- One of two lugs that carry the tilt hinge of a crane-hung glass lifter under its mast. 120 a year.
- Datum: the hinge axis. Each lug holds a flanged bronze bush, 24 mm outside and 19 mm long, for a 20 mm shaft. The bush is greased from below through an M6 nipple.
- The mast's bottom beam is steel box tube, 100 deep × 50 high × 5 mm. Its front face lies 61 mm behind the axis and its underside 69 mm above.
- At the lugs, a panel covers the beam's front from 118 mm above the axis upward.
- A tilting plate hangs on the shaft. Upright, its back face is 26 mm behind the axis, above an opening that ends 45 mm over the axis. Flat, the opening passes round the lug, from 45 mm in front of the axis to 133 mm behind.
- Worst load: 16 kN downward on one lug, 1.5 times that at proof.
- Outdoor use.

The load hangs 61 mm in front of the beam, so the lug has to resist being peeled off as well as pulled down. I let it wrap the beam's front corner: 39 mm underneath and 42 mm up the front face, below the panel.

It is plasma-cut from 19 mm S355 plate, which matches the bush's length. The neck is 67 mm wide, with its middle 66 mm from the axis. Bending gives 16,000 × 66 / 14,380 = 73 MPa, plus 12 MPa of direct pull. The front weld's toe is the place to watch at proof load.

The neck's front edge stands 33 mm behind the axis, 7 mm clear of the upright plate. The back edge at 100 mm passes through the opening when the plate is flat. A boss of 32 mm radius leaves 20 mm of steel round the seat. Welding would pull two separate bores out of line, so both seats are reamed together afterwards.

CAD program (CadQuery, mm):

```python
"""Mast lug. About the hinge; it wraps the bottom beam's front corner."""

import cadquery as cq

T12 = 12.7
T19 = 19.05
HEAD_X = 135
HEAD_BACK = HEAD_X + T12
HINGE_X = 122
HINGE_Z = 68
BOSS_R = 32
BUSH_SEAT = 24
MAST_X = 183
MAST_LOW = 137

beam_x, beam_z, front, back = MAST_X - HINGE_X, MAST_LOW - HINGE_Z, HEAD_BACK - HINGE_X + 7, 100

boss = cq.Workplane("XY").circle(BOSS_R).extrude(T19)
bore = cq.Workplane("XY").circle(BUSH_SEAT / 2).extrude(T19)
nipple = cq.Workplane("XZ", origin=(0, -BOSS_R, T19 / 2)).circle(6 / 2).extrude(-BOSS_R)

result = (
    cq.Workplane("XY")
    .polyline([(0, -BOSS_R), (back, -BOSS_R), (back, beam_z), (beam_x, beam_z), (beam_x, beam_z + 42), (beam_x - 10, beam_z + 42),
               (front, beam_z), (front, BOSS_R), (0, BOSS_R)])
    .close()
    .extrude(T19)
    .edges(cq.selectors.NearestToPointSelector((back, -BOSS_R, T19 / 2)))
    .fillet(45)
    .edges(cq.selectors.NearestToPointSelector((front, BOSS_R, T19 / 2)))
    .fillet(10)
    .union(boss)
    .cut(bore)
    .cut(nipple)  # for a grease nipple
)
```
